Near half of a battery box for a school robot kit. Children handle it, switch it on and build onto it. Datum: on the seam, midway along the box and 16 mm above the face that it stands on; x to the rear, y up, z outward.

- Two pouch cells, together 34 × 12 × 52 mm, lie across the seam: x −15.5 to 18.5, z to 26. They need 1 mm to swell.
- Charger board under the cells: USB-C mouth at (12, −11.4), z 35.9; four lamps round (−0.8, −8.5); power button at (−13.1, −11.2), its top at z 34.65, needing 0.25 mm of travel.
- The box stands on kit pins at x ±23, z 16, in a face at y −16.
- The battery's lead, two 1.6 mm wires side by side across the seam, leaves through the rear wall at y −11.
- Children want more 4.9 mm pin holes on the near and front faces. No pin or axle may reach the cells.
- The far half has sockets 4.6 mm wide and 0.8 mm deep at (24, 12), (24.6, −4) and (−23.5, −4).
- The 600 g robot may be lifted by this box.
- 10,000 a year.

The danger is a pin pushed into a cell. In the near face six holes are blind, with a 1.3 mm floor that ends at z 26.5, just clear of the cells. A seventh, in a corner ear, lies beyond the cells' end. So do the hollow backs of two screw posts, at (24, 12) and (24.6, −4): they are 5.5 mm wide at the face, so a pin or axle goes in there too, but they are closed at z 6.5. The front holes have a wall standing behind them, 1.5 mm thick at the near face and drafted to 1.25 mm behind the holes at z 24. The holes underneath lie beyond the cells' ends.

A ledge at y −0.6 carries the cells and leaves them room above to swell.

The power button is worked by a tab cut out of the face itself, 6 mm wide and 1.1 mm thick, so there is no loose part to lose. It starts 0.15 mm from the button. Its tip stops on the sill after 1 mm, which moves it about 0.5 mm at the button: enough to switch, too little to crush it.

ABS suits the springy tab and the 1.5 mm drafted walls, and moulding forms the slots for the USB port, lamps and vents with no later cutting. Three posts fit the far half's sockets and take its screws.

CAD program (CadQuery, mm):

```python
"""Battery case near."""

import math
import cadquery as cq

PITCH = 8
BEAM_W = 7.4
BEAM_T = 7.8
HOLE = 4.9
CBORE = 6.2
SEAT = 3.2  # from a hole's middle to the floor of its counterbores
DRAFT = 0.6
SHUT_OFF = 3
LEAN = math.tan(math.radians(DRAFT))
POCKET_W, POCKET_L, POCKET_DEEP = 5.2, 3, 3
RING = 7.1  # what the pockets leave round a hole
WALL = 1.5
BOSS = 8.2
CASE_EDGE = 0.9
WELL_TUBE, WELL_D = 7, 4.8  # for ST2.2 screws
POST_D, PILOT_D, SPIGOT = 4.4, 1.7, 0.8
BLIND_DEEP, BLIND_FLOOR = 4.2, 1.3  # of a blind pin hole, from its middle

# The seam lies on z = 0 and the floor above it; depths count from the seam.
BATTERY_DEEP = 35.9
BATTERY_OUTLINE, BATTERY_CORNER = ((-28, -15.9), (28, -15.9), (28, 14.3), (-21, 14.3), (-28, 7.5)), 2.2
BATTERY_LEFT, BATTERY_BOTTOM = BATTERY_OUTLINE[0]
BATTERY_EARS = ((-24, 12), (24, 12))
BATTERY_SCREWS = (BATTERY_EARS[1], (24.6, -4))
FRONT_SCREW, FRONT_POST = (-23.5, -4), 20.5  # its post stands on the boss of a front hole
# x, y of the hole's middle, depth, the way it faces
BATTERY_SIDE_HOLES = (*((-24, y, z, (-1, 0, 0)) for y, z in ((4, 32), (-12, 32), (4, 24), (-12, 24), (-4, 24))),
                      *((x, -12, z, (0, -1, 0)) for x, z in ((-23, 16), (23, 16), (23, 24), (23, 32))))
BATTERY_ROW = tuple((x, 4, 32) for x in range(-16, 17, PITCH))
BATTERY_FLOOR_HOLES = (*BATTERY_ROW, (-24, -4, 32))
BATTERY_NOTCH = (27.5, -11, 3, 2.4, 2.2)  # for its lead
BATTERY_GUARDS = ((-18.2, -1, WALL, 30, 19), (0, 4, 4 * PITCH, 7, 32 - BLIND_DEEP - BLIND_FLOOR))
BATTERY_TIES = (*BATTERY_GUARDS, (-26, FRONT_SCREW[1], 2.4, 1.6, 0))  # ribs from the floor: (x, y, size in x, size in y, depth of the top)
BATTERY_VENTS = ((1, 0), (1, 8), (1, 16))  # y and depth
LOW_VENT = (-7.4, 16)
BATTERY_RIBS, BATTERY_RIB = (4, 12, 20), (-25.6, 8.7, 2.8, 2.8)  # on the front's upper edge: their depths, and place and size in x and y
BATTERY_SLITS = ((4, 2.4), (-4, 6), (-12, 2.4))  # shallow, between the front holes: y and length
USB_AT, LAMPS_AT = (12, -11.4), (-0.8, -8.5)
LEDGE_Y = -0.6
TAB_X, TAB_ROOT, TAB_W, TAB_T, TAB_SLIT = -13.1, -2.5, 6, 1.1, 1  # the push tab over the charger's on/off button
TAB_STROKE = 1


def disc(d, at, z0, z1, angle=DRAFT):
    """A round post drawn from z0 to z1, narrowing by the draft."""
    height = abs(z1 - z0)
    end = d / 2 - height * math.tan(math.radians(angle))
    return cq.Workplane(obj=cq.Solid.makeCone(d / 2, end, height, cq.Vector(*at, z0), cq.Vector(0, 0, z1 - z0)))


def oblong(x, y, size_x, size_y, z0, z1, angle=DRAFT):
    """A rectangular block drawn from z0 to z1, narrowing by the draft."""
    return cq.Workplane(origin=(x, y, z0)).rect(size_x, size_y).extrude(z1 - z0, taper=angle)


def battery_block(inset=0):
    """The case's outline, drawn from the seam to the floor."""
    wire = cq.Wire.makePolygon([cq.Vector(*p) for p in BATTERY_OUTLINE], close=True)
    wire = wire.fillet2D(BATTERY_CORNER, wire.Vertices())
    if inset:
        wire = wire.offset2D(-inset)[0]
    return cq.Workplane(obj=wire).toPending().extrude(BATTERY_DEEP - inset, taper=DRAFT)


def side_hole(at, way=(0, 0, 1), lead=PITCH, end=BLIND_DEEP):
    """A pin hole that one core pin forms from the side it faces."""
    hole = (
        cq.Workplane("XZ")
        .polyline([(0, -end), (HOLE / 2 - 0.02, -end), (HOLE / 2 - 0.02 + (SEAT + end) * LEAN, SEAT),
                   (CBORE / 2, SEAT), (CBORE / 2 + lead * LEAN, lead), (0, lead)])
        .close()
        .revolve(360, (0, 0, 0), (0, 1, 0))
    )
    across = (1, 0, 0) if way[2] else (0, 0, 1)
    return cq.Workplane(obj=hole.val().moved(cq.Location(cq.Plane(at, across, way))))


inside = battery_block(WALL / 2)

# A drafted tray
part = battery_block().faces(">Z").edges().fillet(CASE_EDGE).cut(battery_block(WALL))

# Bosses for its pin holes, and ribs
bosses = cq.Workplane()
for x, y, depth, way in BATTERY_SIDE_HOLES:
    shift, long, wide = (PITCH / 2 - SEAT) / 2, PITCH / 2 + SEAT, BOSS + 2 * LEAN * (BATTERY_DEEP - depth)
    size = (long, wide) if way[0] else (wide, long)
    bosses = bosses.add(oblong(x + way[0] * shift, y + way[1] * shift, *size, BATTERY_DEEP, depth - BEAM_W / 2))
for *size, depth in BATTERY_TIES:
    bosses = bosses.add(oblong(*size, BATTERY_DEEP, depth))
for x, y, depth in BATTERY_FLOOR_HOLES:
    bosses = bosses.add(disc(BOSS, (x, y), BATTERY_DEEP, depth - BLIND_DEEP - BLIND_FLOOR))
for boss in bosses.vals():
    part = part.union(cq.Workplane(obj=boss).intersect(inside))

ear = BATTERY_DEEP - BEAM_T
part = (
    part
    .union(oblong(0, LEDGE_Y - 0.75, 24, WALL, BATTERY_DEEP - 1, 14))  # the cells' ledge
    .union(disc(PITCH, BATTERY_EARS[0], ear, BATTERY_DEEP))
    .union(disc(PITCH - 0.4, BATTERY_EARS[0], BATTERY_DEEP - 1, ear - WALL).intersect(inside))
)

# Posts for the screws
for at in BATTERY_SCREWS:
    part = (
        part
        .union(disc(BOSS + 0.8, at, 0, BATTERY_DEEP - 0.1).cut(inside))
        .union(disc(WELL_TUBE + 2 * LEAN * BATTERY_DEEP, at, BATTERY_DEEP - WALL / 2, 0))
        .union(disc(POST_D + 0.1, at, 1, -SPIGOT))
    )

# All that is sunk into the floor from outside, and the side holes
for at in BATTERY_FLOOR_HOLES:
    part = part.cut(side_hole(at))
out = BATTERY_DEEP + 3
for at in BATTERY_SCREWS:
    part = part.cut(disc(WELL_D + 2 * LEAN * out, at, out, 6.5))
for x, y, depth, way in BATTERY_SIDE_HOLES:
    part = part.cut(side_hole((x, y, depth), way))

# The notch in the rim
x, y, size_x, size_y, depth = BATTERY_NOTCH
flare = 2 * math.tan(math.radians(SHUT_OFF))
part = part.cut(oblong(x, y, size_x + flare * depth, size_y + flare * depth, 0, depth, SHUT_OFF))

part = part.cut(cq.Workplane(origin=(0, 0, -5)).pushPoints(BATTERY_SCREWS).circle(PILOT_D / 2).extrude(2 * 5))

for z in BATTERY_RIBS:
    part = part.union(oblong(*BATTERY_RIB, z - 1, z + 1).cut(inside))

part = part.cut(side_hole((*BATTERY_EARS[0], BATTERY_DEEP - BEAM_T / 2), end=BEAM_T / 2))

# Vents and slits in the front
lead = 1
for y, z in (*BATTERY_VENTS, LOW_VENT):
    part = part.cut(cq.Workplane(origin=(BATTERY_LEFT - lead, y, z)).box(WALL + 0.5 + lead, 1.4, 6, centered=(False, True, True)))
for y, long in BATTERY_SLITS:
    part = part.cut(cq.Workplane(origin=(BATTERY_LEFT - lead, y, 3.5 * PITCH)).box(0.9 + lead, long, 0.9, centered=(False, True, True)))

# the sunk panel round the row of holes
part = part.cut(cq.Workplane(origin=(0, BATTERY_ROW[0][1], BATTERY_DEEP)).box(5 * PITCH + 1, BEAM_W, 0.8))

# The pockets between the holes
pocket = oblong(0, 0, POCKET_L, POCKET_W, BATTERY_DEEP, BATTERY_DEEP - POCKET_DEEP)
for x in (-PITCH / 2, PITCH / 2):
    pocket = pocket.cut(disc(RING, (x, 0), BATTERY_DEEP, BATTERY_DEEP - POCKET_DEEP, -DRAFT))
for x, y, _ in BATTERY_ROW[:-1]:
    part = part.cut(pocket.translate((x + PITCH / 2, y, 0)))

# The front screw's post
part = (
    part
    .union(disc(POST_D + 0.5, FRONT_SCREW, FRONT_POST, -SPIGOT, 0.55))
    .cut(disc(PILOT_D + 0.05, FRONT_SCREW, -SPIGOT, FRONT_POST - PITCH))
)

# The push tab: a window through the box's bottom wall, under the tab's tip, room for its stroke, and a slit on each side
tab_z = BATTERY_DEEP - TAB_T
part = (
    part
    .cut(cq.Workplane(origin=(TAB_X, BATTERY_BOTTOM, tab_z - TAB_STROKE))
         .box(TAB_W + 2 * TAB_SLIT, 4 * WALL, TAB_STROKE, centered=(True, True, False)))
    .cut(cq.Workplane(origin=(TAB_X, TAB_ROOT - 2 * PITCH, tab_z - TAB_STROKE))
         .box(TAB_W + 2 * TAB_SLIT, 2 * PITCH, TAB_STROKE, centered=(True, False, False)))
    .cut(cq.Workplane(origin=(TAB_X, TAB_ROOT - 2 * PITCH, tab_z))
         .rarray(TAB_W + TAB_SLIT, 1, 2, 1)
         .box(TAB_SLIT, 2 * PITCH, WALL, centered=(True, False, False)))
)

# Openings and grooves in the floor
part = (
    part
    .cut(cq.Workplane(origin=(*USB_AT, BATTERY_DEEP)).slot2D(9.4, 3.6).extrude(-WALL))  # USB-C receptacle
    .cut(cq.Workplane(origin=(*LAMPS_AT, BATTERY_DEEP)).rarray(4.2, 1, 4, 1).rect(2.4, 1.1).extrude(-WALL))
    .cut(cq.Workplane(origin=(0, 0, BATTERY_DEEP)).pushPoints([(-20.4, -12.5), (20.4, -12.5)]).rect(1, 6).extrude(-0.4))
)

result = part
```
